This part carries the working pieces of a dynamic capsule. Datum is the seating face of the magnet's cup; plus is forward.

The cup is 22.5 mm across and 6.5 mm high, with a 4.5 mm centre hole. The diaphragm's ring, 26.96 mm across, sits at +6.5; its coil has only 0.25 mm to the cup, so both seats must be true to each other. A cover's 27 mm spigot follows the ring in. Behind the cup goes a 16 mm felt, 3 mm thick, squeezed to 2.5, leading to at least 6.5 cm³ of closed air. Sound from behind must reach the diaphragm outside the cup.

A rubber sleeve, about 20 mm in bore, grips the rear. Its 2 mm lip and a terminal board close the air space; the board's face is at −44, held by a central 2.9 mm tapping screw. Two solder pins, 1 x 10 mm, sit at 13 mm radius, 2.8 mm apart, with wires from them to the board. Everything must pass a 30 mm hole. 20,000 a year.

Coil clearance comes first, so one mould core forms both seats: 22.54 mm for the cup and 27.0 mm for the diaphragm's ring. No parting line comes between them.

Six channels beside the cup, each spanning 30 degrees and reaching 12.4 mm radius, bring rear sound to the diaphragm. The lands between them centre the cup.

Behind, a skirt whose wall thins from 1.9 to 1.1 mm runs back to −42, where the rubber lip takes over. With a mean inside radius of 8.5 mm over 38 mm, less the central boss, it holds about 7.5 cm³. The boss reaches the board and has a 10 mm pilot for the screw. Four 2 mm vents join felt and chamber. The wires enter by a 2 mm side hole, sealed with glue, and an open notch at the pins gives room to solder the coil's ends.

The head is 29.2 mm across at most. ABS moulds these walls closely. The mould parts at the step behind the channels; a pin from each half cores the boss, and a side pin the wire hole.

CAD program (FreeCAD, mm):

```python
"""Holder. The cup's seat and the recess for the diaphragm's ring are formed by one core, and centre the coil in the gap. The long skirt is the air chamber. Z points forward, and its zero lies 10 behind the cup's seating face."""

import math

import FreeCAD as App
import Part
from FreeCAD import Vector

DRAFT = 0.7
CUP_AT = 10
CUP_R = 11.25
CUP_FLOOR = 2.5
MAGNET_T = 2.5
POLE_T = 1.5
RIM_AT = 17
HOLDER_R, RECESS_BORE_R, RECESS_DEPTH, WALL, PILOT_PLAY = 14.5, 13.5, 2.2, 1.5, 0.02
SKIRT_R, SKIRT_WALL, SKIRT_END, SKIRT_TAPER, BOSS_R, PILOT_D, PILOT_L = 9.8, 1.1, -32, 0.4, 2.8, 2.3, 10
PORTS = 6
PORT_ANGLE = 30
PORT_R = (11, 12.4)
FELT_R = 8
FELT_ROOM = 2.5
TAGS = [(13, 1.4), (13, -1.4)]
TAG_HOLE = 1.1
NOTCH_R = 12.2
NOTCH_W = 5
NOTCH_AT = 13
LINK_AT = 3.5
LINK_HOLE = 2
MOUNT_LIP = 2
MAGNET_AT = CUP_AT + CUP_FLOOR
CUP_TOP = MAGNET_AT + MAGNET_T + POLE_T
STEP_AT = CUP_AT - WALL
BOARD_AT = SKIRT_END - MOUNT_LIP
HOLDER_TOP = CUP_TOP + RECESS_DEPTH

ORIGIN, Z_AXIS = Vector(0, 0, 0), Vector(0, 0, 1)


def sector(inner, outer, sweep):
    """A piece of a ring."""
    c, s = math.cos(math.radians(sweep / 2)), math.sin(math.radians(sweep / 2))
    p1, p2 = Vector(inner * c, -inner * s, 0), Vector(outer * c, -outer * s, 0)
    p3, p4 = Vector(outer * c, outer * s, 0), Vector(inner * c, inner * s, 0)
    return Part.Wire([
        Part.LineSegment(p1, p2).toShape(),
        Part.Arc(p2, Vector(outer, 0, 0), p3).toShape(),
        Part.LineSegment(p3, p4).toShape(),
        Part.Arc(p4, Vector(inner, 0, 0), p1).toShape(),
    ])


def link_hole():
    """The way into the air chamber for the two links; it is sealed with glue."""
    return Part.makeCylinder(
        LINK_HOLE / 2, 2 * HOLDER_R, Vector(SKIRT_R - 2 * SKIRT_WALL, 0, LINK_AT), Vector(1, 0, 0)
    )


seat_r, room_r, plate, pilot_end = CUP_R + PILOT_PLAY, SKIRT_R - SKIRT_WALL, CUP_AT - FELT_ROOM, BOARD_AT + PILOT_L
boss = [(BOSS_R - 0.9, plate), (BOSS_R - 1.2, pilot_end), (PILOT_D / 2 - 0.05, pilot_end), (PILOT_D / 2 + 0.05, BOARD_AT), (BOSS_R, BOARD_AT), (BOSS_R + SKIRT_TAPER, plate - WALL)]
skirt = [(room_r - SKIRT_TAPER, plate - WALL), (room_r, SKIRT_END), (SKIRT_R, SKIRT_END), (SKIRT_R + SKIRT_TAPER, STEP_AT)]
seats = [(HOLDER_R + 0.1, STEP_AT), (HOLDER_R, HOLDER_TOP), (RECESS_BORE_R + 0.1, HOLDER_TOP), (RECESS_BORE_R, RIM_AT), (RECESS_BORE_R, CUP_TOP),
         (seat_r + 0.05, CUP_TOP), (seat_r, CUP_AT + 3), (seat_r, CUP_AT), (FELT_R + 0.1, CUP_AT), (FELT_R, plate)]
profile = Part.makePolygon([Vector(r, 0, z) for r, z in boss + skirt + seats + boss[:1]])
holder = Part.Face(profile).revolve(ORIGIN, Z_AXIS, 360)

# the air chamber's corners under the plate
corners = [
    edge for edge in holder.Edges
    if isinstance(edge.Curve, Part.Circle) and abs(edge.Curve.Center.z - (plate - WALL)) < 0.1
]
holder = holder.makeFillet(0.5, corners)

# rear ports
port_draft = RIM_AT * math.tan(math.radians(DRAFT))
port_foot = sector(*PORT_R, PORT_ANGLE)
port_top = port_foot.makeOffset2D(port_draft, join=2).translated(Vector(0, 0, RIM_AT))
port = Part.makeLoft([port_foot, port_top], True, True).translated(Vector(0, 0, STEP_AT))
for i in range(PORTS):
    holder = holder.cut(port.rotated(ORIGIN, Z_AXIS, (i + 0.5) * 360 / PORTS))

for x, y in TAGS:
    holder = holder.cut(
        Part.makeCone(TAG_HOLE / 2, TAG_HOLE / 2 + port_draft, RIM_AT, Vector(x, y, STEP_AT))
    )

# here the coil's ends are soldered to the pins, and potted in glue
notch_draft = NOTCH_AT * math.tan(math.radians(DRAFT))
notch_foot = Part.makePlane(HOLDER_R, NOTCH_W, Vector(NOTCH_R, -NOTCH_W / 2, NOTCH_AT))
notch_top = Part.makePlane(
    HOLDER_R + 2 * notch_draft,
    NOTCH_W + 2 * notch_draft,
    Vector(NOTCH_R - notch_draft, -NOTCH_W / 2 - notch_draft, 2 * NOTCH_AT),
)
notch = Part.makeLoft([notch_foot.OuterWire, notch_top.OuterWire], True, True)
holder = holder.cut(notch)

# vents from the felt to the air chamber
vent = Part.makeCylinder(1, WALL, Vector((BOSS_R + room_r) / 2, 0, plate - WALL))
for i in range(4):
    holder = holder.cut(vent.rotated(ORIGIN, Z_AXIS, 45 + i * 90))

result = holder.cut(link_hole())
Part.show(result)
```
